- Set by a finger from behind, inside an open switch cover, it stops a sliding window from being moved from the front.
- Datum: pole centre line (X 0), fuse's middle (Y 0), floor of the guiding trough (Z 0, positive to the front); mm.
- Trough: X 9.4 to 18.3, Y −82 to −53. Its left wall has detent notches for two positions 6 apart; its right wall is only 1 high.
- Slot through the floor: 4.6 wide at X 15, Y −74 to −64. Behind it the fuse holder is open to its back at Z −17; beyond that lies the fuse's blade, 6 thick at X 0, from Z −43 back.
- The window's back is at Z 3.5, and at Z 3 beyond X 18.3. There its rails reach back to Z 1.2 below Y −63.5 and above Y −41; to open, it slides 11 down.
- The window is held by a springy finger at each side; both must bend inward, toward the slide, to let go. The right one's inner face is at X 23.1, its tip at Y −57.2, Z −0.2 to 2.8.
- The setting must be readable through the window.
- 60,000 a year.

Blocking one of the window's own spring fingers needs little force, so a small moulding in unfilled PA6 V0 will do. The unfilled grade also suits its flexing detent.

The body is 8.7 × 23 mm and 3.3 mm thick, which leaves 0.2 mm under the window. At its upper end a wing reaches out to X 22.9. In the upper position the wing lies just past the finger's tip. Slid down 6 mm, it stands 0.2 mm behind the finger, which can no longer bend. A taper on the wing leads it in.

A slit frees a detent arm 1.8 mm wide and 15 mm long on the left edge; its 1 mm nub clicks into the trough's notches.

A 4 × 3 mm peg runs 11 mm back through the floor slot for the fingertip and stops short of the fuse. A dot and an arrow, sunk 1 mm into the front, show the setting.

The model, in build123d:

```python
"""Lock slide. Z is counted from the switch's mounting plate: the trough's floor, Z 0 in the brief, is at 123.5 here."""

from build123d import *

PLAY = 0.2
DRAFT = 0.5
CUT = Mode.SUBTRACT
TONGUE_Z = (124.7, 126.3)
FINGER_X = 23.1
LOCK_X = (9.5, 18.2)
LOCK_Y = (-76, -53)
LOCK_Z = (123.5, 126.8)
LOCK_DOT, LOCK_ARROW = (15.3, -61), (15.5, -71)
THUMB_AT, THUMB, LOCK_FINGER, LOCK_NUB = (15, -66), (4, 3), (1.8, 15), (-74.5, -1)


def about(middle, size):
    return middle - size / 2, middle + size / 2


def both(half):
    """A whole outline from its right half."""
    return half + [(-x, y) for x, y in reversed(half)]


def outline(points):
    with BuildSketch() as sketch:
        Polygon(*points, align=None)
    return sketch.sketch


def oblong(us, vs):
    with BuildSketch() as sketch:
        with Locations((sum(us) / 2, sum(vs) / 2)):
            Rectangle(abs(us[1] - us[0]), abs(vs[1] - vs[0]))
    return sketch.sketch


def nub(x, y, high):
    """A detent bump on a face at x, with flanks of 45 degrees."""
    foot = abs(high) + 0.4
    return outline([(x - high / 2, y - foot), (x, y - foot), (x + high, y - 0.4), (x + high, y + 0.4), (x, y + foot), (x - high / 2, y + foot)][::1 if high > 0 else -1])


def prism(sketch, span, axis="Z"):
    """A sketch extruded along an axis; it is drawn in the other two, in the order X, Y, Z."""
    plane = {"X": Plane.YZ.offset(span[0]), "Y": Plane.XZ.offset(-span[0]), "Z": Plane.XY.offset(span[0])}[axis]
    with BuildPart() as part:
        extrude(plane * sketch, span[1] - span[0], dir=getattr(Axis, axis).direction)
    return part.part


def drafted(sketch, span, axis="Z", angle=DRAFT):
    """The same, narrowing toward the end of the span."""
    way = getattr(Axis, axis)
    with BuildPart() as part:
        add(prism(sketch, span, axis))
        draft(faces().filter_by(way, reverse=True), Plane(way.direction * span[0], z_dir=way.direction * (span[1] - span[0])), angle)
    return part.part


def block(xs, ys, zs):
    return drafted(oblong(xs, ys), zs)


(x0, x1), (y0, y1), slit = LOCK_X, LOCK_Y, LOCK_X[0] + LOCK_FINGER[0]
with BuildPart() as lock:
    add(prism(oblong(LOCK_X, LOCK_Y) + nub(x0, *LOCK_NUB) - oblong((slit, slit + 1), (y0, y0 + LOCK_FINGER[1])), LOCK_Z))
    reach = FINGER_X - PLAY
    wing = [(x1, y1 - 4), (reach - 0.8, y1 - 4), (reach, y1 - 1), (reach, y1), (x1, y1)]
    add(prism(outline(wing), TONGUE_Z))  # slid down, it runs on a 15 degree taper behind the window's finger and blocks it
    add(block(about(THUMB_AT[0], THUMB[0]), about(THUMB_AT[1], THUMB[1]), (LOCK_Z[0], LOCK_Z[0] - 11)))  # a peg with a finger's room on each side
    with BuildSketch(Plane.XY.offset(LOCK_Z[1])):
        with Locations(LOCK_DOT):
            Circle(2.3)
        with Locations(LOCK_ARROW):
            Polygon((0, 0), *both([(1.8, 2), (0.9, 2), (0.9, 4.5)]), align=None)
    extrude(amount=-1, mode=CUT)

result = lock.part
```
